- Purpose: holds the number plate's holder and its lamp behind the left rail of a boat trailer.
- Datum: the rail's rear end, underside and centre line. The rail is steel tube, 40 mm wide, and carries on forward.
- Holder: 528 x 135 mm, back face upright and 62 mm behind the datum. Its centre is 22 mm inboard of the rail's centre line and 67 mm below the underside. Two M6 screws sit 45 mm either side of that centre.
- Lamp: stands level with the rail's underside, centred 30 mm behind the datum and in line with the holder's centre. Two M6 screws from below, 40 mm apart across the trailer. Its body starts 8 mm behind the rail. Its lead comes out of the rail's open end and enters it from the front.
- Loads: light, but constant road shake.
- Dipped in salt water. Quantity: 600 a year.
- The support should not show around the holder.

Holder and lamp need two faces at right angles, one upright and one level, so a single bend in 3 mm S355 plate gives both. It is laser cut, folded, welded to the rail and galvanised with the frame.

The upright leaf is 150 mm wide and reaches 122 mm down. It ends about 12 mm above the holder's lower edge, so it stays hidden. Two 6.6 mm holes, 90 mm apart, take the holder.

The level leaf lies flush with the rail's underside. Behind the rail it is 56 mm deep, enough for the lamp's two screws, with a 14 mm hole between them. The lamp's lead does not use that hole, since it runs above the leaf. From there a tongue exactly as wide as the rail runs forward and laps 78 mm under it. That gives two long welds, which stand up to shaking better than a short one across the tube's end. Short welds across both ends of the lap must close it before galvanising, or pickling acid and later salt water creep in where no zinc reaches. At 31 cm² the closed lap needs no vent. One corner is cut off obliquely where the leaf narrows into the tongue.

CAD program (CadQuery, mm):

```python
"""Plate bracket. Origin level with the rail's underside, in the plane of the plate holder's back and in line with its centre:
62 mm behind the brief's datum and 22 mm inboard of it. x points to the rear, y inboard, z up."""

import cadquery as cq

SIDES = (-1, 1)  # left, right
M6 = 6.6
CABLE_HOLE = 14
RAIL = (40, 60, 2.5)
RAIL_Y, RAIL_Z, RAIL_END = 602, 500, 680
RAIL_IN, RAIL_OUT = RAIL_Y - RAIL[0] / 2, RAIL_Y + RAIL[0] / 2
RAIL_BOTTOM = RAIL_Z - RAIL[1] / 2
LAMP_PITCH = 40
HOLDER_X = 742
HOLDER_Y = -580
HOLDER_Z = 403
HOLDER_BOLTS = 90
PLATE_LAMP_X = 710
BRACKET_T = 3

tab, drop, half = RAIL_END + 6 - HOLDER_X, RAIL_BOTTOM - HOLDER_Z, 75
near, far = -RAIL_IN - HOLDER_Y, -RAIL_OUT - HOLDER_Y
height = drop + 55

# Folded sheet, bent to an inside radius of its thickness
part = (
    cq.Workplane("XZ")
    .polyline([
        (0, -height), (0, 0), (-140, 0),
        (-140, -BRACKET_T), (-BRACKET_T, -BRACKET_T), (-BRACKET_T, -height),
    ])
    .close()
    .extrude(half, both=True)
    .edges(cq.selectors.NearestToPointSelector((-BRACKET_T, 0, -BRACKET_T)))
    .fillet(BRACKET_T)
    .edges(">X and >Z")
    .fillet(2 * BRACKET_T)
)

# Outline seen from above
outline = (
    cq.Workplane("XY")
    .polyline([
        (0, half), (tab, half), (tab, near), (-140, near),
        (-140, far), (tab - 20, far), (tab + 10, -half), (0, -half),
    ])
    .close()
    .extrude(-height)
)
for x, y, r in ((tab, half, 8), (tab, near, 5), (-140, near, 5), (-140, far, 5)):
    outline = outline.edges(cq.selectors.NearestToPointSelector((x, y, -height / 2))).fillet(r)
part = part.intersect(outline)

# Bolts to the plate holder
part = part.cut(
    cq.Workplane("YZ")
    .pushPoints([(s * HOLDER_BOLTS / 2, -drop) for s in SIDES])
    .circle(M6 / 2)
    .extrude(-BRACKET_T)
)

# Lamp bolts, and between them a hole that the lead does not use
for d, k in ((M6, -1), (CABLE_HOLE, 0), (M6, 1)):
    part = part.cut(
        cq.Workplane("XY")
        .center(PLATE_LAMP_X - HOLDER_X, k * LAMP_PITCH / 2)
        .circle(d / 2)
        .extrude(-BRACKET_T)
    )

result = part
```
